A child turns a toy on and off with this lever. It swings 35 degrees each way and carries two sprung bronze forks, one on each face, which bridge the contacts in the case. Datum: the pivot's axis in the lever's middle plane.

The case has a bearing bore on each side, 3.85 mm across, from 2.6 to 5.25 mm off the middle plane. A chamfer opens its mouth to 4.45 mm. Its round top has a radius of 17 mm. The lever comes out through a slot 3.4 mm wide, whose ends stop a 5 mm wide arm at 35 degrees.

Each fork is 0.2 mm thick and lies flat on the lever, over 12.4 mm of width. It has a centre hole of 5.1 mm and two holes of 1.6 mm, 4.4 mm to either side and 1.5 mm toward the handle. It must be fixed without play and stay within 2.5 mm of the middle plane there.

Leaving a contact takes about 55 mN m. Dry, 3 V, 50,000 a year.

The forks' small holes are made for staking: moulded studs of 1.5 mm go through them and are flattened hot into heads 2.8 mm across. That needs a thermoplastic that also insulates the two poles, so the lever is ABS. The heads end 2.35 mm from the middle plane, clear of the case.

A 5 mm boss fills each fork's centre hole and locates it. The boss runs on to 2.5 mm, to bear on the case's face with 0.1 mm of play and keep the lever central in its slot. Beyond it, 3.6 mm pivots turn in the bores.

The boss's chamfer is only 0.1 mm, which leaves a flat 4.8 mm across to bear on the face round the bore's 4.45 mm mouth. The pivots' chamfer of 0.3 mm would leave 4.4 mm here, which misses that face and meets only its edge.

A sideways push on the knob can still make the arm rub: the pivots' play would let it lean 0.45 mm at the case's rim, and the slot stops it after 0.2 mm. The slot's side then guides it.

The hub is 13 mm across, a little wider than the forks. The arm is 5 mm wide to suit the stops, and 3 mm thick in the 3.4 mm slot. Its knob is centred 28 mm from the pivot, 11 mm above the case, so 55 mN m becomes 2 N at the finger.

Both faces are alike, and the mould parts in the middle plane.

CAD program (FreeCAD, mm):

```python
"""Switch lever."""

import FreeCAD as App
import Part
from FreeCAD import Vector

LEAD = 0.3  # lead-in chamfer
LEVER_L, LEVER_W, LEVER_T, LEVER_HUB_D, LEVER_KNOB = 28, 5, 3, 13, (8.6, 4.4)
LEVER_FLUTE_W, LEVER_FLUTE_R, LEVER_FLUTE_DEPTH = 2.2, (15, 23), 0.5
PIVOT_D = 3.6
PIVOT_Z = 5
THRUST_D = 5
THRUST_Z = 2.5
THRUST_LEAD = 0.1  # small, so that the boss's flat reaches past the mouth of the case's bore
STUD_D = 1.5
STUD_HEAD_D = 2.8
STUD_HEAD_H = 0.65
WIPER_T = 0.2
WIPER_STUDS = [(4.4, 1.5), (-4.4, 1.5)]


def turned(points, place=Vector()):
    """Revolves an outline of (radius, z) about Z; a pair of points in it is an arc through the first to the second."""
    def at(p):
        return place + Vector(0, -p[0], p[1])

    edges = []
    last = points[0]
    for step in [*points[1:], points[0]]:
        if isinstance(step[0], tuple):
            edges.append(Part.Arc(at(last), at(step[0]), at(step[1])).toShape())
            last = step[1]
        else:
            edges.append(Part.LineSegment(at(last), at(step)).toShape())
            last = step
    return Part.Face(Part.Wire(edges)).revolve(place, Vector(0, 0, 1), 360)


def post(at, z0, z1, d, lead=0):
    """A boss or peg from its root at z0 to its tip at z1, where it is d across."""
    way = 1 if z1 > z0 else -1
    axis = Vector(0, 0, way)
    body = Part.makeCylinder(d / 2, abs(z1 - z0) - lead, Vector(*at, z0), axis)
    if lead:
        tip = Part.makeCone(d / 2, d / 2 - lead, lead, Vector(*at, z1 - way * lead), axis)
        body = body.fuse(tip)
    return body


def oblong(x0, x1, y0, y1, z0, z1, r):
    """A block with its upright edges rounded."""
    height = abs(z1 - z0)
    block = Part.makeBox(x1 - x0, y1 - y0, height, Vector(x0, y0, min(z0, z1)))
    return block.makeFillet(r, [e for e in block.Edges if e.BoundBox.ZLength > height / 2])


def stud(at, root, face, staked):
    """A stud through a strip of metal whose far side is at `face`, with its head or as it is moulded."""
    way = 1 if face > root else -1
    if not staked:
        return post(at, root, face + way * STUD_HEAD_H * (STUD_HEAD_D / STUD_D) ** 2, STUD_D)
    return post(at, root, face, STUD_D).fuse(post(at, face, face + way * STUD_HEAD_H, STUD_HEAD_D))


staked = True

r, z = LEVER_KNOB[0] / 2, LEVER_KNOB[1] / 2
hub = Part.makeCylinder(LEVER_HUB_D / 2, LEVER_T, Vector(0, 0, -LEVER_T / 2))
arm = Part.makeBox(LEVER_W, LEVER_L, LEVER_T, Vector(-LEVER_W / 2, 0, -LEVER_T / 2))
lever = hub.fuse(arm).removeSplitter()
knob = turned([(0, -z), (r - z, -z), ((r, 0), (r - z, z)), (0, z)], Vector(0, LEVER_L, 0))
lever = lever.fuse(knob).removeSplitter()
for way in (1, -1):
    face = way * LEVER_T / 2
    lever = lever.cut(oblong(-LEVER_FLUTE_W / 2, LEVER_FLUTE_W / 2, *LEVER_FLUTE_R, face, face - way * LEVER_FLUTE_DEPTH, 1))
    lever = lever.fuse(post((0, 0), 0, way * THRUST_Z, THRUST_D, THRUST_LEAD))  # centres the wiper and bears on the shell
    lever = lever.fuse(post((0, 0), 0, way * PIVOT_Z, PIVOT_D, LEAD))
    lever = lever.multiFuse([stud(at, face, face + way * WIPER_T, staked) for at in WIPER_STUDS])

result = lever.removeSplitter()
Part.show(result)
```
